Inside a robot joint, grease from the gear must not reach the motor behind it. Design the wall between the two, which carries a 30 × 37 × 4 radial shaft seal on a 30 mm shaft. Measured from the gear's back face, the motor housing offers a recess 118 mm in diameter and 2.1 mm deep, and the windings begin 3 mm behind that face. In front, the gear is hollow to 79 mm diameter for at least 20 mm. The gear is bolted against the housing's rim and must seat there, not on this part. The part goes in from the gear's side, over the shaft, and sees no load but the seal's fitting force and friction. The shaft turns at about 3,000 rpm. Production needs 600 a year.

Only 3 mm lie between gear and windings, too little for a 4 mm seal. The seal therefore sits in a hub that reaches 4 mm forward into the hollow gear, and the wall itself is a 2 mm disc. That leaves 0.9 mm to the windings.

The disc is 118.09 mm across, a press fit in the 118 mm recess that needs no screws and closes the path for grease round the rim. Its front face lies 0.1 mm below the gear's seat, so the gear clamps on the housing.

The hub is 41 mm outside with a 37 mm seat, which leaves a 2 mm wall round the seal. A lip with a 32 mm bore stops the seal and clears the shaft by 1 mm a side. Chamfers of 0.5 mm lead the seal into the hub and the disc into its recess. All of it is round, so it is turned from 6061-T6.

The model, in CadQuery:

```python
"""Shoulder seal plate."""

import cadquery as cq

LEAD_IN = 0.5  # chamfer on spigots, seats and shaft ends
PLATE_FIT = 0.045  # a side, on the seal plates
SEAL_PLATE = 2
MOTOR_D = 115
SEAL_D = 37
SEAL_WIDTH = 4

rim_r, back = MOTOR_D / 2 + 1.5 + PLATE_FIT, SEAL_PLATE + 0.1

result = (
    cq.Workplane("XZ")
    .polyline([
        (SEAL_D / 2, -SEAL_WIDTH + LEAD_IN),
        (SEAL_D / 2 + LEAD_IN, -SEAL_WIDTH),
        (SEAL_D / 2 + 2, -SEAL_WIDTH),
        (SEAL_D / 2 + 2, 0.1),
        (rim_r, 0.1),
        (rim_r, back - LEAD_IN),
        (rim_r - LEAD_IN, back),
        (16, back),
        (16, 0),
        (SEAL_D / 2, 0),
    ])
    .close()
    .revolve(360, (0, 0), (0, 1))
)
```
